- Left end wall of a TV console. It joins top, bottom and shelf and carries one drawer slide.
- Datum: centre of the panel. The case is 555 mm high and 470 mm deep.
- Top and bottom: inner faces 253.5 mm above and below datum. Each has a tongue 10 mm thick and 10 mm long, flush with its inner face, starting 18 mm behind the front edge.
- Shelf: 24 mm thick, underside 8.5 mm above datum. It enters 10 mm and starts behind a 20 mm thick border that is set back 12 mm.
- Back: 6 mm sheet, flush with the rear edge, overlapping the side by 15.5 mm. Two 3 mm screws, 130 mm above and below datum.
- Slide packer: three 4 mm screws entering 15 mm, 109.5 mm below datum; 135 and 75 mm forward of it and 165 mm behind.
- Load: about 300 N from above, plus half the drawer.
- Homes at 30 to 65% humidity; the outside will be sanded and refinished.
- 300 a year.

Refinishing calls for solid wood, so the side is edge-glued acacia, 555 × 470 × 24 mm, stained and lacquered. The grain runs upright, in line with the load, and the humidity movement falls in the depth.

The tongue grooves are 10.5 mm deep for 10 mm tongues, so the shoulders close before the tongues bottom. They leave 13.5 mm of thickness, and almost 14 mm of wood between groove and panel end. The shelf groove has the same depth. All three stop near the front, out of sight, and run out at the rear so that the panels can be slid in.

The rebate for the back is 16 mm wide and stops short of both ends, so it does not show from above. Pilot holes for the packer are 16 mm deep, which leaves 8 mm to the outer face. The outer edges have a 2 mm radius.

The part in FreeCAD (millimetres):

```python
"""Left side, lying on its outer face (Z = 0) and centred in X and Y: +X points down the case, +Y to the rear.

hand: -1 for the left side, 1 for the right, whose +X points up.
"""

import FreeCAD as App
import Part
from FreeCAD import Vector

DEPTH = 470
HEIGHT = 800
LEG = 245
T = 24
EASE = 2  # radius of the outer edges; the others are broken by sanding
TONGUE = 10  # length and thickness of the corner tongues
FIT, SLIDE = 0.3, 0.5  # play of a glued and of a sliding joint
BIG_R, SMALL_R = 6, 3.2  # corners of wide and of narrow grooves
RUN_OUT = 10  # how far an open groove passes the edge
FRONT, REAR = -DEPTH / 2, DEPTH / 2
CASE_H, CASE_Z = HEIGHT - LEG, (HEIGHT + LEG) / 2
INNER_H = CASE_H - 2 * T
FLOOR_Z = LEG + T
SETBACK, BORDER, BORDER_T = 12, 26, 20
SHELF_Z = 531  # underside
SHEET = 6  # thickness of the back
FACE = FRONT + SETBACK
BEHIND = FACE + BORDER_T
INSIDE = REAR - SHEET
SILL_Z = FLOOR_Z + BORDER
PILOT = {3: 2.1, 4: 2.8}
PILOT_DEPTH = 16
REBATE = 16
SIDE_SCREWS = [-130, 130]
DRAWER_Z = (SILL_Z + SHELF_Z) / 2
FAST_YS = [-135, -75]
SLOT_Y = 165
PACKER_YS = [*FAST_YS, SLOT_Y]


def housing(x, width, depth, start=BEHIND):
    """Groove across a case panel, stopped at the front and open at the rear."""
    r, half = BIG_R if width > 2 * BIG_R else SMALL_R, (width + FIT) / 2
    return x - half, x + half, start - r, REAR + RUN_OUT, depth, r


SIDE_PILOTS = [(CASE_Z - DRAWER_Z, y) for y in PACKER_YS]


def side_joints(hand):
    """The grooves are deeper than the tongues are long, so that the shoulders close."""
    end = INNER_H / 2 + REBATE + SMALL_R
    return [
        (-end, end, INSIDE, REAR + SMALL_R + 1, REBATE, SMALL_R),
        housing(hand * (SHELF_Z + T / 2 - CASE_Z), T, TONGUE + SLIDE),
        *[housing(s * (INNER_H + TONGUE) / 2, TONGUE, TONGUE + SLIDE, FACE) for s in (-1, 1)],
    ]


def rout(body, grooves, z):
    """Sinks grooves into the face at z."""
    for x0, x1, y0, y1, depth, r in grooves:
        cutter = Part.makeBox(x1 - x0, y1 - y0, depth, Vector(x0, y0, z - depth))
        upright = [e for e in cutter.Edges if e.BoundBox.ZLength > depth / 2]
        body = body.cut(cutter.makeFillet(r, upright))
    return body


def edge_pilots(xs, y, z):
    """Pilot holes in an edge that faces along Y."""
    return [
        Part.makeCylinder(PILOT[3] / 2, PILOT_DEPTH, Vector(x, y, z), Vector(0, -1, 0))
        for x in xs
    ]


def face_pilots(points, z, depth):
    """Pilot holes for the 4 mm screws, in a face that looks up."""
    return [
        Part.makeCylinder(PILOT[4] / 2, depth, Vector(x, y, z - depth))
        for x, y in points
    ]


hand = -1

side = Part.makeBox(CASE_H, DEPTH, T, Vector(-CASE_H / 2, FRONT, 0))
# all edges but those of the inner face
side = side.makeFillet(EASE, [e for e in side.Edges if e.BoundBox.ZMin < T / 2])
side = rout(side, side_joints(hand), T)
side = side.cut(edge_pilots(SIDE_SCREWS, INSIDE, T - REBATE / 2))
if hand < 0:
    side = side.cut(face_pilots(SIDE_PILOTS, T, PILOT_DEPTH))

result = side
Part.show(result)
```
